- Housing of an automatic air vent that stands on top of an upright coolant tube. Air rises into it and coolant drains back the same way.
- Datum: the port's face on the tube, heights upward.
- Port: 9/16-18 UNF, 13 mm deep, with an 11.89 x 1.98 O-ring in a cone 2.5 deep.
- A float, 30.5 mm across, moves freely inside. Its foot is at 15 with the vent shut, and it must come to rest at 11.
- A valve cap closes the top: its 31.9 mm spigot reaches down to 42.5, its flange lies on the cup's rim at 52, and its O-ring seals at 48.1 to 50.8 in a 32 mm bore.
- A cover with an M38 x 1.5 internal thread, from 35 to 52, clamps the cap down.
- 20.7 bar inside; water-glycol, 60 °C.
- 2,000 a year.

One 32 bore, 41 deep, serves both the cap's seal and the float, which has 0.75 mm of room all round. Its floor at 11 stops the float, and the last millimetre at the rim opens to 33 so that the O-ring slides in unhurt.

I turn the cup from 316 bar and blacken it. The body is 36 across, a 2 mm wall: 2.07 x 16 / 2 = 17 MPa at 20.7 bar. The M38 x 1.5 thread takes the top 12 mm, standing proud of the body so that the cover's skirt passes over it.

At the bottom is the stud, with an 8 mm inlet through it. That's as wide as I care to go, since it leaves 2.1 mm of wall at the O-ring's neck. Between stud and body a hexagon, 22 across flats and 8 high, is milled for the spanner. The floor over it is 3 thick.

The model, in OpenSCAD:

```openscad
// Vent cup.

$fn = 96;
eps = 0.01;

// UNF 9/16 thread
UNF_D = 14.29;
UNF_PITCH = 25.4 / 18;
UNF_STUD = 10;
UNF_NECK = 12.24;
UNF_CONE_DEPTH = 2.5;

CORNER_SLOPE = tan(30);
VENT_HEX = 22;
VENT_HEX_TOP = 8;
CUP = 36;
CUP_INLET = 8;
CUP_BORE = 32;
CUP_FLOOR = 11;
CUP_RIM = 52;
CUP_THREAD = 38;
CUP_THREAD_FROM = 40;

function corners(across_flats) = across_flats * 2 / sqrt(3);

// Chamfered tip, thread and the O-ring's neck, up to the face that seats.
function stud(d, pitch, length, neck, cone_depth) =
    let (tip = 0.7 * pitch, rise = (d - neck) / 2)
    [
        [d - 2 * tip, -length],
        [d, tip - length],
        [d, -cone_depth - rise],
        [neck, -cone_depth],
        [neck, 0]
    ];

// The outline that chamfers a hexagon's lower corners, just wider than the hexagon.
function hexagon(across_flats) =
    let (
        small = across_flats - 0.4,
        large = corners(across_flats) + 2 * eps,
        rise = (large - small) / 2 * CORNER_SLOPE
    )
    [[small, 0], [large, rise], [large, VENT_HEX_TOP]];

// Outlines as [diameter, z]
CUP_OUT = concat(
    stud(UNF_D, UNF_PITCH, UNF_STUD, UNF_NECK, UNF_CONE_DEPTH),
    hexagon(VENT_HEX),
    [
        [CUP - 2, VENT_HEX_TOP],
        [CUP, VENT_HEX_TOP + 1],
        [CUP, CUP_THREAD_FROM - 1],
        [CUP_THREAD, CUP_THREAD_FROM],
        [CUP_THREAD, CUP_RIM - 1],
        [CUP, CUP_RIM]
    ]
);
CUP_IN = [
    [CUP_INLET, -UNF_STUD],
    [CUP_INLET, CUP_FLOOR],
    [CUP_BORE, CUP_FLOOR],
    [CUP_BORE, CUP_RIM - 1],
    [CUP_BORE + 1, CUP_RIM]
];

// Half section of a round piece, between two outlines.
module section(outside, inside) {
    reversed = [for (i = [len(inside) - 1 : -1 : 0]) inside[i]];
    polygon([for (p = concat(outside, reversed)) [p[0] / 2, p[1]]]);
}

module around_hex() {
    linear_extrude(height = VENT_HEX_TOP)
        difference() {
            circle(d = CUP);
            circle(d = corners(VENT_HEX), $fn = 6);
        }
}

module cup() {
    difference() {
        rotate_extrude() section(CUP_OUT, CUP_IN);
        around_hex();
    }
}

cup();
```
